- 2400 a year are needed, eight for each tracked mower.
- Job: carries one track wheel and stands still while the wheel turns.
- The wheel has two sealed ball bearings, 20 × 47 × 14 mm, whose outer faces are 70 mm apart.
- It sits between two 4 mm steel cheeks with 82 mm between them. A 6 mm spacer ring fills the gap on each side.
- Each cheek has a 13.5 mm hole, or a slot of that width along which the axle is moved to tension the track.
- Load: half of a 400 kg machine on one wheel, doubled for a jolt: 4 kN.
- Mud and water; the bearings are replaced in the depot.

The axle fills the 82 mm between the cheeks. An M12 thread in each end lets two bolts clamp it there, in a round hole or anywhere along a slot. The threads are 25 mm deep.

A middle collar, 26 mm in diameter and 42 mm long, sets the distance between the bearings' inner rings. With the spacer rings, the bolts then clamp one solid stack and don't load the balls.

Each bearing carries 2 kN, 13 mm from its cheek. At the seat, bored for the thread, that is 26 N m on 684 mm³, or 38 MPa. C45 has ample strength and takes a clean ground surface.

The axle is turned from bar in two set-ups. The seats are then ground between centres to 20.01 mm, because a press fit of a hundredth can't be left to the lathe. Lead-ins of 0.5 mm start the bearings.

The part in CadQuery (millimetres):

```python
"""Wheel axle."""

import math
import cadquery as cq

SIDES = (-1, 1)
BEARING = {"6204": (20, 47, 14), "6205": (25, 52, 15)}
LEAD_IN = 0.5
BEARING_GRIP = 0.01
WHEEL_W = 70
BEAM_W = 90
BEAM_T = 4
BEAM_INSIDE = BEAM_W - 2 * BEAM_T
AXLE_SHOULDER_D, AXLE_THREAD = 26, 25


def turned(*points):
    """A body of revolution about z from its (radius, z) outline."""
    return cq.Workplane("XZ").polyline(points).close().revolve(360, (0, 0, 0), (0, 1, 0))


def make_wheel_axle():
    bore, _, wide = BEARING["6204"]
    seat, half = bore + BEARING_GRIP, BEAM_INSIDE / 2
    axle = (
        cq.Workplane("XY")
        .cylinder(BEAM_INSIDE, seat / 2)
        .union(cq.Workplane("XY").cylinder(WHEEL_W - 2 * wide, AXLE_SHOULDER_D / 2))
        .faces("<Z or >Z")
        .edges()
        .chamfer(LEAD_IN)
    )
    for side in SIDES:
        axle = axle.cut(tapped_hole(12, AXLE_THREAD, side * half, -side))
    return axle


def tapped_hole(d, depth, z, way):
    """A blind tapped hole on the axis from the face at z, with its deeper core hole and the drill's point."""
    core = {10: 8.5, 12: 10.2}[d] / 2
    outline = [
        (0, 0),
        (d / 2 + LEAD_IN, 0),
        (d / 2, LEAD_IN),
        (d / 2, depth),
        (core, depth),
        (core, depth + 6),
        (0, depth + 6 + core * math.tan(math.radians(20))),
    ]
    return turned(*[(r, z + way * along) for r, along in outline])


result = make_wheel_axle()
```
